Please design the right side skin of a robot's cabinet. It closes the frame, carries four switches and lets cooling air in.

Datum: y along the cabinet from its middle (front negative), z from the floor.
- Frame posts, 40 mm wide, stand at y = −470, −200 and 470.
- The front panel wraps round to y = −480; the rear panel's inner face is at 498.5. The cabinet's underside is at 275.
- Ahead of y = −220 the cabinet ends at a deck, z = 817. Behind it a 30 mm round edge tube runs along the top, its axis at z = 1,015 and 15 mm inside the wall's outer face.
- Switches for standard 22 mm holes: (−290, 540), (−360, 540), (−410, 515), (−410, 565).
- Two 120 mm fans inside, with filters outside, at (−335, 420) and (−335, 660), M4 on a 105 mm square.

The workshop air carries coolant mist. 100 a year.

All the features lie in one plane, so a flat 1.5 mm DC01 blank does the job: laser-cut, welded to the three posts and coated with the cabinet. The posts stiffen it, so it needs no bends.

The outline is a step. It runs from y = −479.5, a 0.5 mm seam behind the front panel, to 498.5. Its top is at 817 mm in front and at 1,008.5 mm behind y = −220. At that height the round tube's surface just meets the wall's inner face, which leaves a natural groove for the weld.

The switches get 22.3 mm holes. Each fan gets four 4.5 mm holes and nine level slots, 7 mm high at 12 mm pitch, with the middles of their ends on a 112 mm circle. The 5 mm bars between them keep the sheet in one piece and still leave more than half of the circle open. The filters outside shed splashes, so the slots need no louvres of their own.

The part in build123d (millimetres):

```python
"""Right wall, drawn flat: x is the brief's y, along the cabinet; y is the brief's z, the height over the floor; z = 0 is the inner face."""

import math
from functools import cache
from build123d import *

CLEAR = {2.5: 2.9, 3: 3.4, 4: 4.5, 5: 5.5, 6: 6.6, 8: 9, 10: 11}
SHEET = 1.5
SEAM = 0.5  # gap between neighbouring covers
STOP_HOLE = 22.3
CAB_Y = 500
CAB_Z = 275
DECK_Z = 817
ROOF_Z = 1030
EDGE_R = 15
TUBE = 40
EDGE_LAP = EDGE_R + 6.5  # a sheet meets an edge tube this far from the corner
INNER_Y = CAB_Y - SHEET
MID_Y = -200
STEP_Y, WRAP_Y = MID_Y - TUBE / 2, 20 - CAB_Y
FANS = [(-335, 420), (-335, 660)]
FAN_PITCH = 105
ISOLATOR_AT, PUSH_BUTTONS, SELECTOR_AT = (-290, 540), [(-360, 540), (-410, 515)], (-410, 565)  # on the right wall: isolator, reset, brake release and its selector


def rod(d, z0, z1, mode=Mode.ADD):
    with Locations((0, 0, (z0 + z1) / 2)):
        Cylinder(d / 2, abs(z1 - z0), mode=mode)


def bore(d, z0, z1):
    rod(d, z0, z1, Mode.SUBTRACT)


def holes(places, d, z0, z1):
    with Locations(*places):
        bore(d, z0, z1)


def grid(dx, dy, z=0, down=False):
    return [Pos(i * dx / 2, j * dy / 2, z) * Rot(180 * down, 0, 0) for i in (-1, 1) for j in (-1, 1)]


def within(frame, places):
    return [frame * at for at in places]


def outline(points, plane=Plane.XY):
    """A polygon whose corners (u, v, radius) are rounded."""
    area = sum(a[0] * b[1] - a[1] * b[0] for a, b in zip(points, points[1:] + points[:1]))
    with BuildSketch(plane) as shape:
        Polygon(*[p[:2] for p in (points if area > 0 else points[::-1])], align=None)
        for u, v, radius in (p for p in points if len(p) > 2):
            fillet(shape.vertices().sort_by_distance((u, v, 0))[0], radius)
    return shape.sketch


def rounded_plate(w, h, r, plane=Plane.XY):
    with BuildSketch(plane) as shape:
        RectangleRounded(w, h, r)
    return shape.sketch


WALL_TOP = ROOF_Z - EDGE_LAP


@cache
def make_right_wall():
    with BuildPart() as wall:
        extrude(outline([(WRAP_Y + SEAM, CAB_Z), (INNER_Y, CAB_Z), (INNER_Y, WALL_TOP), (STEP_Y, WALL_TOP), (STEP_Y, DECK_Z), (WRAP_Y + SEAM, DECK_Z)]), SHEET)
        holes([ISOLATOR_AT, *PUSH_BUTTONS, SELECTOR_AT], STOP_HOLE, 0, SHEET)
        for y, z in FANS:
            holes(within(Pos(y, z), grid(FAN_PITCH, FAN_PITCH)), CLEAR[4], 0, SHEET)
            for k in range(-4, 5):
                extrude(rounded_plate(2 * math.sqrt(56**2 - (12 * k) ** 2), 7, 3.4, Plane((y, z + 12 * k, 0))), SHEET, mode=Mode.SUBTRACT)
    return wall.part


result = make_right_wall()
```
